- Covers the top splice tray in a fibre closure and keeps fibres in.
- Datum: centre of the lid's underside; y lengthwise. The tray below is 110 × 170.
- Hinge line: x 58.5, z 0, on two 3 mm pins; the lid's share of each lies between |y| 70.7 and 77.7.
- A springy hook of the tray rises at x −58.6 to −56.6, y 52 to 57. Its nose points outward to x −59.7, with its underside at z 1.8.
- Opens at least 80°, then stops on the tray, which has a bar under each of the lid's eyes, ending at x 58.5, z −5 to −3.5; a careless hand may push 10 N at the free edge.
- Above: shell ribs at z 3.5, 2.4 thick, at |y| 13.75 and every 27.5 further; between them 10 mm is free.
- A 16 mm strap passes over the middle.
- 30,000 a year; −40 to +65 °C.

The low ribs overhead leave 3.5 mm, so most of the lid is a 1.6 mm plate with ribs 1 mm high, 2.6 in all. It is ABS, injection moulded, with side cores for the hinge eyes.

The open lid is the hard case. A push of 10 N at the free edge, some 113 mm from the hinge, gives 1.1 N m at the two eyes, which a thin plate alone would take badly. Two beams run from each eye across the lid. They are 7.5 high at the hinge, fall to 2.6 at the free edge, and stand between the shell's ribs. Four beams of about 1.5 × 7.4 mm see roughly 20 MPa at the hinge if the push is central. At the lifting tab, 54.5 mm off centre and 119 mm from the hinge, the nearer eye takes some 87% of 1.2 N m. Its two beams and the 7 × 3.5 mm web at their foot have a section modulus of 33 mm³ and see about 31 MPa; ABS yields at some 40 at room temperature, but at under 30 at +65 °C, so this push may leave a hot lid bent. The lid must therefore be moulded in PC/ABS, which still yields at some 40 at that heat.

Heels on the eyes stop the lid at 95 degrees. On the free edge a small frame surrounds the tray's hook. The hook's nose catches its outer bar, and the frame also serves as a lifting tab.

CAD program (CadQuery, mm):

```python
"""Tray lid."""

import cadquery as cq

DRAFT = 1
PLAY = 0.3
TRAY_W = 110
TRAY_L = 170
TRAY_FLOOR = 1.6
TRAY_WALL = 2
TRAY_R = TRAY_FLOOR / 2  # where the beams meet the floor
LOOP_R = TRAY_W / 2 - TRAY_WALL
HINGE_PIN_D, KNUCKLE_R, KNUCKLE_L, HEEL_R, TRAY_OPEN = 3, 3.2, 7, 5, 95  # closed eyes; the heels of an open leaf lie flat on the leaf below
HINGE_X = TRAY_W / 2 + PLAY + KNUCKLE_R
HEEL_END = TRAY_L / 2 - KNUCKLE_L - PLAY
CATCH_Y = 38
CATCH_L = 19
CATCH_T = 2
CATCH_GAP = 1.6
HOOK_L = 5
STAPLE = 2
CATCH_X = -TRAY_W / 2 - CATCH_GAP - CATCH_T  # the arm's outer face
LID_RIB, LID_BEAM = 1, 7.5  # two beams run from each knuckle across the lid
STUB_D, STUB_Y = 4, -12  # a leaf is fed near its middle; the sprue is cut off level with the knuckles


def knuckle():
    """The eye on which a leaf turns, with its heel."""
    hinge = cq.Workplane("XZ", origin=(HINGE_X, HEEL_END, 0))
    heel = (
        hinge.polarLineTo(2 * HEEL_R, TRAY_OPEN - 90)
        .polarLineTo(2 * HEEL_R, TRAY_OPEN - 50)
        .close()
        .extrude(KNUCKLE_L)
        .intersect(hinge.circle(HEEL_R).extrude(KNUCKLE_L))
    )
    web_w, web_h = HINGE_X - LOOP_R - 1, KNUCKLE_R + PLAY
    web = hinge.moveTo(-web_w / 2, web_h / 2).rect(web_w, web_h).extrude(KNUCKLE_L)
    return (
        hinge.circle(KNUCKLE_R)
        .extrude(KNUCKLE_L)
        .union(heel)
        .union(web)
        .cut(hinge.circle(HINGE_PIN_D / 2 + 0.1).extrude(KNUCKLE_L))
    )


def staple():
    """A lifting tab on the free edge, through which the hook of the tray below comes up."""
    root = -LOOP_R - 1
    reach = root - CATCH_X + PLAY
    y = CATCH_Y + CATCH_L - HOOK_L / 2
    tab = cq.Workplane("XY", origin=(root - reach - STAPLE, y, 0)).box(
        reach + STAPLE, HOOK_L + 1 + 2 * STAPLE, TRAY_FLOOR, centered=(False, True, False)
    )
    opening = cq.Workplane("XY", origin=(root - reach, y, 0)).box(
        reach, HOOK_L + 1, TRAY_FLOOR, centered=(False, True, False)
    )
    return tab.cut(opening)


def sprue_stub():
    return (
        cq.Workplane("XY", origin=(0, STUB_Y, 0))
        .workplane(invert=True)
        .circle(STUB_D / 2)
        .extrude(KNUCKLE_R, taper=DRAFT)
    )


beam = (
    cq.Workplane("XZ")
    .polyline([
        (-TRAY_W / 2, 0),
        (HINGE_X, 0),
        (HINGE_X + KNUCKLE_R + PLAY, KNUCKLE_R),
        (HINGE_X, LID_BEAM),
        (-TRAY_W / 2, TRAY_FLOOR + LID_RIB),
    ])
    .close()
    .extrude(TRAY_WALL, both=True)
    .cut(cq.Workplane("XZ", origin=(HINGE_X, 0, 0)).circle(KNUCKLE_R - 1).extrude(TRAY_WALL, both=True))
    .intersect(cq.Workplane("XY").rect(2 * TRAY_W, TRAY_FLOOR).extrude(LID_BEAM, taper=DRAFT / 2))
)

lid = cq.Workplane("XY").box(TRAY_W, TRAY_L, TRAY_FLOOR, centered=(True, True, False))
for side in (-1, 1):
    for end in (-1, 1):
        y = side * (HEEL_END - KNUCKLE_L / 2) + end * (KNUCKLE_L - TRAY_WALL) / 2
        lid = lid.union(beam.translate((0, y, 0)))

# the feet of the beams, on top of the floor
lid = (
    lid.edges("|X")
    .edges(cq.selectors.BoxSelector(
        (-TRAY_W, -TRAY_L / 2 + 1, TRAY_FLOOR - 0.1),
        (TRAY_W, TRAY_L / 2 - 1, TRAY_FLOOR + 0.1),
    ))
    .fillet(TRAY_R)
)

lid = lid.union(knuckle()).union(knuckle().mirror("XZ")).union(staple()).union(sprue_stub())

top = cq.Workplane("XY", origin=(0, 0, TRAY_FLOOR))
lid = lid.union(top.rarray(TRAY_W / 2, 1, 2, 1).rect(1, TRAY_L).extrude(LID_RIB))
lid = lid.union(top.rect(TRAY_W, 1).extrude(LID_RIB))

result = lid
```
